The part is the uppermost ring of insulation in a round furnace. It keeps the coil's heat from the steel top plate and closes the space round the liner.

Datum is the furnace's axis and the upper face of the heater shell on which the ring lies.
- Shell: 340 mm outside, 240 mm bore. The coil, of nickel-chromium wire at up to 850 °C, stands 173.4 mm high from the shell's lower face. When cold it ends 6.6 mm below the upper face, close to the bore.
- Liner: a steel pot 216 mm across passes through the middle and may reach 700 °C.
- Top plate: its underside is 40.3 mm above the shell, held there by pillars. At 130 mm left and right of the axis a nut 7.9 mm across hangs under it, and a screw's end reaches 3.4 mm down.
- An earth lug under the top plate limits the outside to 349 mm.

The ring bears only its own weight, and must not slide against the liner. 12 a year.

Ceramic fibre board stands the coil's 850 °C, and a ring can be milled from it without a mould. It is 340 mm across like the shell below, and 40.3 mm high, which fills the space up to the top plate.

The bore is 220 mm, 2 mm clear of the cold liner all round. From room temperature to 700 °C the liner grows by 216 x 0.000017 x 680 = 2.5 mm in diameter, so about 0.8 mm remains. A tighter bore of 218 mm would be pressed outward.

A spigot 239.6 mm across and 3 mm deep sits in the shell's bore with 0.4 mm of play. It keeps the ring central, so that this small gap stays even, and puts a step in the joint where heat would shine straight out. It ends 3.6 mm above the cold coil. Up to 850 °C the coil grows by 173.4 x 0.000017 x 830 = 2.4 mm, which leaves 1.2 mm over the hot coil. A spigot 5 mm deep would end only 1.6 mm above the cold coil, and the hot coil would press 0.8 mm into it.

Two pockets in the top, 10 mm across and 5 mm deep, clear the nuts by 1 mm all round and the screws' ends by 1.6 mm. Without them the ring would hold the top plate up.

The part in build123d (millimetres):

```python
"""Top insulation."""

from build123d import *

PAN = 2.66
UP = (0, 0, 1)
DOWN = (0, 0, -1)
SIDES = (-1, 1)
LOW = (Align.CENTER, Align.CENTER, Align.MIN)
CASING_H = 347
HEARTH_H = 74
FIBRE_D, FIBRE_FLOOR, HEATER_BORE, HEATER_H = 340, 50, 240, 180
HEATER_H0 = HEARTH_H + FIBRE_FLOOR
COLLAR_H0 = HEATER_H0 + HEATER_H
COLLAR_BORE = 220
COLLAR_SPIGOT = 3  # ends 3.6 above the cold coil, which grows 2.4 toward it
SPIGOT_D = HEATER_BORE - 0.4
LINER_SCREW_R = 130
LINER_RELIEF = (10, 5)


def at(point, way=UP):
    """The place whose z axis points along way."""
    return Plane(origin=point, z_dir=way).location


def boss(places, d, length, way=UP, mode=Mode.ADD):
    with Locations(*[at(p, way) for p in places]):
        Cylinder(d / 2, length, align=LOW, mode=mode)


def drill(places, d, depth, way=UP):
    boss(places, d, depth, way, Mode.SUBTRACT)


O = [(0, 0, 0)]
LINER_SCREWS = [(s * LINER_SCREW_R, 0) for s in SIDES]

height = CASING_H - PAN - COLLAR_H0
with BuildPart() as p:
    boss(O, FIBRE_D, height)
    boss(O, SPIGOT_D, COLLAR_SPIGOT, DOWN)
    Hole(COLLAR_BORE / 2)
    drill([(x, y, height) for x, y in LINER_SCREWS], *LINER_RELIEF, DOWN)

result = p.part
```
